- Inner frame of the cover over a drone's camera bay. It stiffens a 1 mm formed skin, lies inside it, and locates and seals the cover.
- Datum: body axis, y forward, z up, in mm. Deck at z = 21, 1 thick. The seal on it is 1.5 thick and should end up at 1.0.
- Deck opening: 134 wide from y = 365 to 446, then tapering to 52 wide at y = 471, corners of 4 radius.
- M3 button-head screws, heads 5.7 across, at (±76, 373) and (±26, 481). They go into rivet nuts in the deck, whose heads are 8 across and stand 1.0 above it.
- The next cover begins at the seam y = 360; the skin is open at that end. Outside, it is 90 in half width and 48 high there, and rounds off to a nose at y = 548.
- A camera 127 wide and 72 long, centred at y = 407, sways on rubber mounts in the opening. Its viewfinder reaches forward to y = 467, with its top at z = 18.
- Light air loads at up to 40 m/s, -20 to 40 °C.
- 120 needed a year.

A rim, an end wall, deep screw wells and a curved outside come together here, and 120 a year don't justify a mould. I print it in PA12 powder, which needs no supports or draft.

The base is a 2 mm plate whose underside lies at z = 22, on the rivet nuts' heads, so the seal is squeezed to 1 mm and no further. Its edge follows the skin's inside with 0.15 mm for glue. A 0.9 mm wall closes the open rear end.

Screws sit in wells of 6.2 mm bore with 1.3 mm walls, and clamp on the plate rather than on the thin skin.

A 1.2 mm lip reaches 2.5 mm below the deck's top, with 0.4 mm of play, and guides the cover into place; the screws, with 0.2 mm of play a side in their 3.4 mm holes, then locate it. It runs only round the tapered front. Beside the camera it would cut the sway room from 3.5 to 1.9 mm a side, so I leave it out there. At the front it stays 2.4 mm ahead of the viewfinder's end and 0.5 mm above its top.

CAD program (CadQuery, mm):

```python
"""Nose cover frame."""

import math
import cadquery as cq

BOND = 0.15  # between a shell and the ribs inside it
POD_WALL = 1.0
NOSE_DOME = 190
POD_ROWS = [  # y, half width, height, depth, fullness above and below
    (548, 90, 48, 82, 2.7, 2.4), (335, 92, 51, 84, 3.0, 2.5), (250, 95, 56, 89, 3.2, 2.6), (140, 95, 60, 91, 3.2, 2.7),
    (0, 92, 60, 91, 2.6, 2.8), (-120, 87, 58, 88, 2.2, 2.8), (-230, 82, 53, 82, 2.3, 2.8), (-330, 74, 47, 73, 2.4, 2.6),
    (-410, 63, 40, 61, 2.4, 2.4), (-470, 49, 34, 46, 2.2, 2.2), (-520, 35, 30, 33, 2, 2), (-575, 25, 25, 25, 2, 2),
]
DECK = 21  # the ledge that the hatches lie on
NOSE_SPLIT, HATCH_GAP = 360, 0.4  # hatch seams
PRINT_WALL = 0.9
HATCHES = {  # rear and front seam, half outline of the opening, its corner radius, screws
    "nose": ((NOSE_SPLIT, 560), [(67, 365), (67, 446), (26, 471)], 4, [(76, 373), (26, 481)]),
}
GASKET_SQUEEZED = 1
HATCH_PLATE = 2
HATCH_WELL = 6.2
CLEAR = {2: 2.4, 3: 3.4, 4: 4.5, 5: 5.5}  # clearance holes for screws


def ring(x, half, above, power, slope):
    """The upper half of a section across X: widest at z = 0, leaning in from there by the draft; it reaches a little below z = 0."""
    mid = -0.3
    high = above - mid
    lean = min(slope * high, 0.6 * half)
    turns = [k * math.pi / 400 for k in range(401)]
    rise = [abs(math.sin(t)) ** (2 / power) if 0 < k < 400 else 0 for k, t in enumerate(turns)]
    fine = [
        cq.Vector(x, (half - lean * r) * math.copysign(abs(math.cos(t)) ** (2 / power), math.cos(t)), mid + high * r)
        for t, r in zip(turns, rise)
    ]
    run = [0]
    for a, b in zip(fine, fine[1:]):
        run.append(run[-1] + (b - a).Length)
    points = [fine[0]]
    for k in range(1, 12):
        s = run[-1] * k / 12
        i = sum(r <= s for r in run) - 1
        points.append(fine[i] + (fine[i + 1] - fine[i]) * ((s - run[i]) / (run[i + 1] - run[i])))
    points.append(fine[-1])
    ways = [cq.Vector(0, -lean, way * high).normalized() * (run[-1] / 12) for way in (1, -1)]
    arch = cq.Edge.makeSpline(points, tangents=ways, parameters=list(range(13)), scale=False)
    base = cq.Edge.makeLine(cq.Vector(x, -half, mid), cq.Vector(x, half, mid))
    return cq.Wire.assembleEdges([arch, base])


def evened(rows, count):
    """Rows at even steps, on curves that pass through the given ones without overshoot."""
    steps = [math.hypot(b[0] - a[0], max(abs(v - u) for u, v in zip(a[1:4], b[1:4]))) for a, b in zip(rows, rows[1:])]
    rates = [[(v - u) / h for u, v in zip(a, b)] for a, b, h in zip(rows, rows[1:], steps)]
    slopes = [rates[0], *([2 * p * q / (p + q) if p * q > 0 else 0 for p, q in zip(a, b)] for a, b in zip(rates, rates[1:])), rates[-1]]
    out = []
    for i in range(count):
        s, k = i * sum(steps) / (count - 1), 0
        while k < len(steps) - 1 and s > steps[k]:
            s, k = s - steps[k], k + 1
        t, h = s / steps[k], steps[k]
        out.append([
            (1 + 2 * t) * (1 - t) ** 2 * a + t * (1 - t) ** 2 * h * p + t * t * (3 - 2 * t) * b + t * t * (t - 1) * h * q
            for a, b, p, q in zip(rows[k], rows[k + 1], slopes[k], slopes[k + 1])
        ])
    return out


def streamline(rows, wall, dome, count=40):
    """The upper room inside a smooth body along y through rows from front to back, its front rounded over dome."""
    rows = [(-y, *rest) for y, *rest in rows]
    near = [(rows[max(k - 1, 0)], rows[min(k + 1, len(rows) - 1)]) for k in range(len(rows))]
    rows = [
        (r[0], *(r[i] - wall * math.hypot(1, (b[i] - a[i]) / (b[0] - a[0])) for i in (1, 2, 3)), *r[4:])
        for r, (a, b) in zip(rows, near)
    ]
    rows[0], rows[-1] = (rows[0][0] + wall, *rows[0][1:]), (rows[-1][0] + 0.5, *rows[-1][1:])
    x, *sizes, upper, lower = rows[0]
    rows = [
        (x + (dome - wall) * (1 - math.sqrt(1 - f * f)), *(f * s for s in sizes), upper, lower)
        for f in (0.08, 0.2, 0.3, 0.4, 0.5, 0.6, 0.7, 0.8, 0.87, 0.93, 0.97, 0.99, 1)
    ] + rows[1:]
    slope = math.tan(math.radians(2))
    rings = [ring(x, half, above, upper, slope) for x, half, above, _, upper, _ in evened(rows, count)]
    aft = cq.Location(cq.Plane(origin=(0, 0, 0), xDir=(0, -1, 0), normal=(0, 0, 1)))
    return cq.Workplane(obj=cq.Solid.makeLoft(rings).moved(aft))


def both_sides(points):
    """A half outline, x > 0, and its mirror image."""
    return [*points, *((-x, y) for x, y in points[::-1])]


def opening(points, radius, bottom, top, inset=0.0):
    outline = cq.Workplane("XY", origin=(0, 0, bottom)).polyline(both_sides(points)).close()
    if inset:
        outline = outline.offset2D(-inset)
    return outline.extrude(top - bottom).edges("|Z").fillet(radius - inset)


def hatch_zone(name, bottom, top, inset=0.0):
    rear, front = HATCHES[name][0]
    start, end = rear + HATCH_GAP / 2 + inset, front - HATCH_GAP / 2 - inset
    return (
        cq.Workplane("XY", origin=(0, start, bottom))
        .box(240, end - start, top - bottom, centered=(True, False, False))
    )


name = "nose"

_, outline, radius, screws = HATCHES[name]
bottom = DECK + GASKET_SQUEEZED
screw_places = cq.Workplane("XY", origin=(0, 0, bottom)).pushPoints(both_sides(screws))

frame = (
    hatch_zone(name, bottom, 90, 0.2)
    .cut(hatch_zone(name, bottom + HATCH_PLATE, 90, 0.2 + PRINT_WALL))
    .union(screw_places.circle(HATCH_WELL / 2 + 1.3).extrude(40))
    .cut(screw_places.circle(CLEAR[3] / 2).extrude(5))
    .cut(screw_places.circle(HATCH_WELL / 2).extrude(50).translate((0, 0, HATCH_PLATE)))
    .intersect(streamline(POD_ROWS, POD_WALL + BOND, NOSE_DOME))
    .union(opening(outline, radius, bottom + 1 - 4.5, bottom + 1, 0.4))
    .cut(opening(outline, radius, 0, 40, 1.6))
    .cut(opening(outline[:2], radius, 0, 40))  # no lip beside and behind the camera, which sways on its dampers
)

result = frame
```
